- Purpose: joins a hydraulic cylinder's rod eye and a link to the lever of a grapple arm.
- Datum: the cylinder's axis; heights along the pin.
- Two bosses of the arm hold it, bore 40 mm with a 1 mm chamfer at each end, from 76 to 130 mm above and below.
- The rod eye bears through two bushes of 40 mm bore, 25 mm long, centred 37 mm above and 63 mm below. The link's bush, also 40 mm, is centred 63 mm above.
- Rod eye and link must turn on the pin; the pin must turn with the arm.
- An anti-turn plate lies on the upper boss: 9.5 mm thick, 50.3 mm bore. A 56 mm cap with a hole for an M10 screw closes the lower end and must not pinch the arm.
- Force: 96 kN crosswise from the rod, 108 kN in shocks.
- Greased, outdoors, 80 a year.

Bending decides the material. Each boss takes 54 kN in a shock, centred 103 mm from the cylinder's axis. The nearer rod bush is 66 mm from that point, so the stress is 54,000 × 66 / 6,240 mm³ = 571 MPa. Quenched and tempered 42CrMo4 with 650 MPa yield carries it.

The pin is turned, then hardened on the surface and ground to 39.9 mm, which leaves 0.1 mm of play in the bosses. Pressing narrows the bushes by about 0.05 mm, so about 0.05 mm is left in them.

Its head is 49.9 mm across and fits the anti-turn plate's bore. It stands 2 mm above that plate, which leaves an edge for the weld. The pin therefore turns with the arm, and wear stays in the bushes.

The shank is 260.5 mm long, 0.5 mm more than the arm's outside height. The cap thus tightens on the pin's end and not on the arm. An M10 thread, 20 mm deep, takes its screw. A 3 mm long taper leads the pin through five bores in a row.

CAD program (CadQuery, mm):

```python
"""Lever pin. The anti-turn plate is welded on its head, so that it turns with the arm and runs only in the bushes.

z = 0 is the head's underside, 130 mm above the cylinder's axis; the shank runs down from it.
"""

import math
import cadquery as cq


def tan(a): return math.tan(math.radians(a))


T10 = 9.53
COARSE = {6: 1, 8: 1.25, 10: 1.5, 12: 1.75, 16: 2}
RIGHT_HALF = 130
END_FLOAT = 0.5
MAIN_PIN = 50
SMALL_PIN = 40
PIN_PLAY = 0.1


def turn(*profile, z=0):
    """Revolves a profile of (diameter, height) about the Z axis, with its heights from z."""
    return (
        cq.Workplane("XZ", origin=(0, 0, z))
        .polyline([(d / 2, h) for d, h in profile])
        .close()
        .revolve(360, (0, 0, 0), (0, 1, 0))
    )


def tapped(size, length, z):
    """A blind tapped hole going up from z. size: a metric coarse diameter."""
    pitch = COARSE[size]
    core = round(size - pitch + 0.01, 1)
    depth = length + 3.5 * pitch
    tip = core / 2 / tan(59)
    return turn((0, 0), (size, 0), (size, length), (core, length), (core, depth), (0, depth + tip), z=z)


PIN_ROOT = 0.8
LEVER_PIN_L = 2 * RIGHT_HALF + END_FLOAT  # its cap clamps the pin, not the arm

d, head, top = SMALL_PIN - PIN_PLAY, MAIN_PIN - PIN_PLAY, T10 + 2
result = turn(
    (0, -LEVER_PIN_L),
    (d - 3, -LEVER_PIN_L),
    (d, 3 - LEVER_PIN_L),
    (d, -PIN_ROOT),
    (d + 2 * PIN_ROOT, 0),
    (head, 0),
    (head, top - 1),
    (head - 2, top),
    (0, top),
).cut(tapped(10, 20, -LEVER_PIN_L))
```
